- Passes the push of an actuator's lead screw, up to 2,700 N with the motor blocked, into the inner ring of its ball bearing. It also catches the drive nut if a limit switch fails, at about the same force.
- All places are measured forward from the bearing's front face.
- Inner ring: 8 to 12.5 across. The outer ring and the seal, which stand still, begin outside that.
- Screw: an 8 mm journal, then a shoulder ring 12 across and 2 long that starts at 2.5. The collar turns with it.
- Fixed casting round the collar: bore 17, up to 3.1.
- Nut: acetal, must be stopped at 6. It offers a ring 12.6 to 14.6 across.
- 50,000 a year, running in grease.

Everything here is round and lies on one axis, so the collar is turned and parted from bright free-cutting bar in one set-up.

It has to touch the inner ring only. A nose 12 mm across and 1 mm long does that and holds the 16 mm body off the seal. The body clears the 17 mm casting by 0.5 mm all round.

The screw's shoulder rests on a web 2.5 mm thick. The contact, 8.9 to 12 mm across, is about 51 mm², so 2,700 N makes 53 MPa. The chamfer there leads the 8.1 mm bore onto the journal.

The nut must stop in front of the shoulder, so the body goes on as a cup, 12.5 mm inside, to a rim at 6 mm. The rim covers the nut's whole ring. On that ring's 43 mm², 2,700 N is 63 MPa, close to acetal's yield, so this stop is to be tested.

The part in FreeCAD (millimetres):

```python
"""Thrust collar. Between the screw's shoulder and the bearing's inner ring; its rim is the nut's rear hard stop"""

import FreeCAD as App
import Part
from FreeCAD import Vector

OVERTRAVEL = 5.5  # from each end of the stroke to hard contact; the switches trip 1.5 before that end, and the unloaded motor runs on by 2 to about 6
LEAD_IN = 0.4  # chamfer of bores, spigots and shaft ends
BEARING_BORE = 8
BEARING_W = 11
BEARING_Z = -3.5
NUT_Z = 19  # its rear face, drawn in
SHOULDER_Z = 10
DRIVE_PLAY = 0.1
COLLAR_D, COLLAR_CUP_D, COLLAR_NOSE_D, COLLAR_NOSE_L = 16, 12.5, 12, 1

BEARING_TOP = BEARING_Z + BEARING_W

length, web = NUT_Z - OVERTRAVEL - BEARING_TOP, SHOULDER_Z - BEARING_TOP
bore_r = (BEARING_BORE + DRIVE_PLAY) / 2

nose = Part.makeCylinder(COLLAR_NOSE_D / 2, COLLAR_NOSE_L)
body = Part.makeCylinder(COLLAR_D / 2, length - COLLAR_NOSE_L, Vector(0, 0, COLLAR_NOSE_L))
rim = [e for e in body.Edges if abs(e.CenterOfMass.z - length) < 1e-6]
body = body.makeChamfer(LEAD_IN, rim)
collar = nose.fuse(body)

cup = Part.makeCylinder(COLLAR_CUP_D / 2, length - web, Vector(0, 0, web))
bore = Part.makeCylinder(bore_r, web)
lead_in = Part.makeCone(bore_r, bore_r + LEAD_IN, LEAD_IN, Vector(0, 0, web - LEAD_IN))
collar = collar.cut(cup).cut(bore).cut(lead_in)

result = collar.removeSplitter()
Part.show(result)
```
